This part is the front wall, top and rear wall of an outdoor rover's body, 352 mm wide, with a side wall welded in at each end. Keep it light. Datum: ground under the drive axle, y forward, z up.

Front face: y 80, z 206 to 405. Rear face: from y -396 at z 405 down to z 186, leaning 20°.

Screws, most with no hand behind them:
- Front, M5: z 232, x ±56 to ±158 every 25.5 (drive brackets, which wrap the corners up to z 242 with 3 mm inside radius). M6 (a panel that covers the front): (±157, 386), (±105, 386), (±157, 267), (0, 232).
- Top, M5: x ±160, y 60, -155, -376 (a deck that covers the top round the box); x ±32, y 66, -376 (masts, cable between); x ±60, y -7, -303 (box, cables below). Driver access at x ±45, y 30.
- Down the slope, M4: 223.5, x ±109.5, ±134.5 (hinges of a hatch, whose latches hook behind the wall at x ±116, 11 to 20 down); 217, x ±50 (floor).

A 170 × 85 × 105 battery leaves rearward. Each wheel brings 200 N. 100 a year.

Three walls in a row can be one folded strip, which saves two welded corners. I use 1.5 mm 5052-H32, laser-cut and bent twice, by 90 and 70 degrees, with an inside radius of 1.5 mm. This alloy bends and welds well.

The blank is about 908 × 352 mm and would weigh 1.3 kg. Large windows take out some 0.7 kg. The rear one, 316 × 182 mm, passes the battery. The top one lets the box's cables down, and two tongues 144 mm wide reach into it to carry the box's end screws. The front tongue has two 12 mm holes for the driver.

Most screw holes are sized for clinch nuts, since nobody can hold a nut inside. The two floor screws pass through 5.5 mm holes, because bends lie between them and the floor's other screws. The lower front corners are cut back by 3 mm, or the brackets' inside radius would stand on the frame's edge.

The model, in build123d:

```python
"""Frame hoop. Front, top and sloping rear of the frame, folded from one sheet."""

import math
from build123d import *

LEFT, RIGHT = SIDES = (-1, 1)
OVERSIZE = {4: 5.5, 5: 6.6}  # its hole where bends or welds lie between it and the next
CLINCH = {3: (4.2, 6.3, 1.5), 4: (5.4, 7.9, 2), 5: (6.4, 8.7, 2), 6: (8.7, 11, 4)}  # thread: shank, body, height
HALF_W, FRONT_Y, TOP_Z, RIM_Z = 176, 80, 405, 186
REAR_TOP_Y, REAR_SLOPE = -396, 20
FRONT_RIM_Z = 206
MID_Y = -155  # centre of the box and of the pair of masts
FRAME_T = 1.5
FRONT_PANEL_HOLES = [(s * x, z) for s in SIDES for x, z in ((157, 386), (105, 386), (157, 267))] + [(0, 232)]
DECK_HOLES = [(s * 160, y) for s in SIDES for y in (60, MID_Y, -376)]
WINDOW_HALF_W, WINDOW_R = 140, 10  # openings in the frame behind the panels
FRONT_WINDOW_Z, TOP_WINDOW_Y, DECK_WINDOW = (252, 376), (-350, 40), (260, 270)
TONGUE_HALF_W = 72  # the frame's top reaches from each mast in under the box
DRIVER_ACCESS_D = 12  # in the front tongue, over the drivers' inner screws
OPENING_W, OPENING_V = 316, (-204, -22)
HINGE_U = 122
HINGE_V = -211
HINGE_PITCH = 25
REAR_RIM_HOLES = [(s * 50, -217) for s in SIDES]
BRACKET_T = 3
BRACKET_TOP_Z = 242
GUSSET_HOLES = [(56 + 25.5 * k, 232) for k in range(5)]
GROMMET_ROOM = 14
MAST_OFFSET = 221
FOOT_PITCH = 64
BOX_HOLES = [(a * 60, b * 148) for a in SIDES for b in SIDES]  # through the deck into the frame
BOARD_EDGE = 5
DRIVER_BOARD = (90, 70)
DRIVER_X = 85


def polar(r, degrees, centre=(0, 0)):
    return centre[0] + r * math.cos(math.radians(degrees)), centre[1] + r * math.sin(math.radians(degrees))


def at(x, y, z, way=(0, 0, 1), ahead=None):
    """A place whose z points along way and whose x points ahead."""
    return Location(Plane((x, y, z), x_dir=ahead, z_dir=way))


def on(place, points, z=0, flip=False):
    return [place * Pos(x, y, z) * Rot(180 * flip, 0, 0) for x, y in points]


def slope_y(z, inside=0):
    """y of the frame's sloping rear face, or of a plane that far inside it."""
    return REAR_TOP_Y - (TOP_Z - z) * math.tan(math.radians(REAR_SLOPE)) + inside / math.cos(math.radians(REAR_SLOPE))


def board_holes(size):
    return [(a * (size[0] / 2 - BOARD_EDGE), b * (size[1] / 2 - BOARD_EDGE)) for a in SIDES for b in SIDES]


def shifted(points, by):
    return [(x + by[0], y + by[1]) for x, y in points]


REAR = at(0, REAR_TOP_Y, TOP_Z, (0, *polar(1, 180 - REAR_SLOPE)), (1, 0, 0))
MAST_CENTRES = [(0, MID_Y + s * MAST_OFFSET) for s in SIDES]
FOOT_HOLES = [(a * FOOT_PITCH / 2, y) for _, y in MAST_CENTRES for a in SIDES]
HINGE_HOLES = {leaf: [(s * HINGE_U + a * HINGE_PITCH / 2, HINGE_V + way * HINGE_PITCH / 2) for s in SIDES for a in SIDES] for leaf, way in (("frame", -1), ("hatch", 1))}
DRIVER_HOLES = [p for s in SIDES for p in shifted(board_holes(DRIVER_BOARD), (s * DRIVER_X, 0))]
DRIVER_ACCESS = [(x, y) for x, y in DRIVER_HOLES if abs(x) < TONGUE_HALF_W and y > 0]


def outline(points, radius=0, plane=Plane.XY):
    """A polygon, with all its corners rounded."""
    with BuildSketch(plane) as sketch:
        with BuildLine():
            Polyline(*points, close=True)
        make_face()
        if radius:
            fillet(sketch.vertices(), radius)
    return sketch.sketch


def oblong(x0, x1, y0, y1, radius=0, plane=Plane.XY):
    return outline([(x0, y0), (x1, y0), (x1, y1), (x0, y1)], radius, plane)


def bent(points, thickness, plane, radius=None):
    """Section of a bent sheet: one face follows the points, the metal lies to their left, and the inside radius is one thickness."""
    radius, near = radius or thickness, [Vector(*p) for p in points]
    normals = [Vector(0, 0, 1).cross(b - a).normalized() for a, b in zip(near, near[1:])]
    pairs = list(zip(normals[:1] + normals, normals + normals[-1:]))
    far = [p + (a + b) * (thickness / (1 + a.dot(b))) for p, (a, b) in zip(near, pairs)]
    with BuildSketch(plane) as sketch:
        with BuildLine():
            Polyline(*near, *far[::-1], close=True)
        make_face()
        for p, q, (a, b) in list(zip(near, far, pairs))[1:-1]:
            outer, inner = (p, q) if a.cross(b).Z > 0 else (q, p)
            fillet(sketch.vertices().sort_by_distance(inner)[0], radius)
            fillet(sketch.vertices().sort_by_distance(outer)[0], radius + thickness)
    return sketch.sketch


with BuildPart() as hoop:
    extrude(bent([(FRONT_Y, FRONT_RIM_Z), (FRONT_Y, TOP_Z), (REAR_TOP_Y, TOP_Z), (slope_y(RIM_Z), RIM_Z)], FRAME_T, Plane.YZ), HALF_W, both=True)
    front, through = Plane.XZ.offset(-FRONT_Y), dict(amount=FRAME_T, both=True, mode=Mode.SUBTRACT)
    extrude(oblong(-WINDOW_HALF_W, WINDOW_HALF_W, *FRONT_WINDOW_Z, WINDOW_R, front), **through)
    with BuildSketch(Plane.XY.offset(TOP_Z)) as window:
        add(oblong(-WINDOW_HALF_W, WINDOW_HALF_W, *TOP_WINDOW_Y))
        for s, end in zip(SIDES, TOP_WINDOW_Y):
            add(oblong(-TONGUE_HALF_W, TONGUE_HALF_W, MID_Y + s * DECK_WINDOW[1] / 2, end), mode=Mode.SUBTRACT)
        fillet(window.vertices(), WINDOW_R)
    extrude(**through)
    extrude(oblong(-OPENING_W / 2, OPENING_W / 2, *OPENING_V, WINDOW_R, Plane(REAR)), **through)
    for s in SIDES:  # room for the drive bracket's bend
        extrude(oblong(s * (HALF_W - BRACKET_T), s * HALF_W, FRONT_RIM_Z, BRACKET_TOP_Z + 1, plane=front), **through)
    for places, d in ((on(front.location, FRONT_PANEL_HOLES), CLINCH[6][0]),
                      (on(front.location, [(s * x, z) for s in SIDES for x, z in GUSSET_HOLES]), CLINCH[5][0]),
                      (on(Pos(0, 0, TOP_Z), DECK_HOLES + FOOT_HOLES + shifted(BOX_HOLES, (0, MID_Y))), CLINCH[5][0]),
                      (on(Pos(0, 0, TOP_Z), MAST_CENTRES), GROMMET_ROOM), (on(Pos(0, 0, TOP_Z), DRIVER_ACCESS), DRIVER_ACCESS_D),
                      (on(REAR, HINGE_HOLES["frame"]), CLINCH[4][0]),
                      (on(REAR, REAR_RIM_HOLES), OVERSIZE[4])):
        with Locations(*places):
            Hole(d / 2, FRAME_T)

result = hoop.part
```
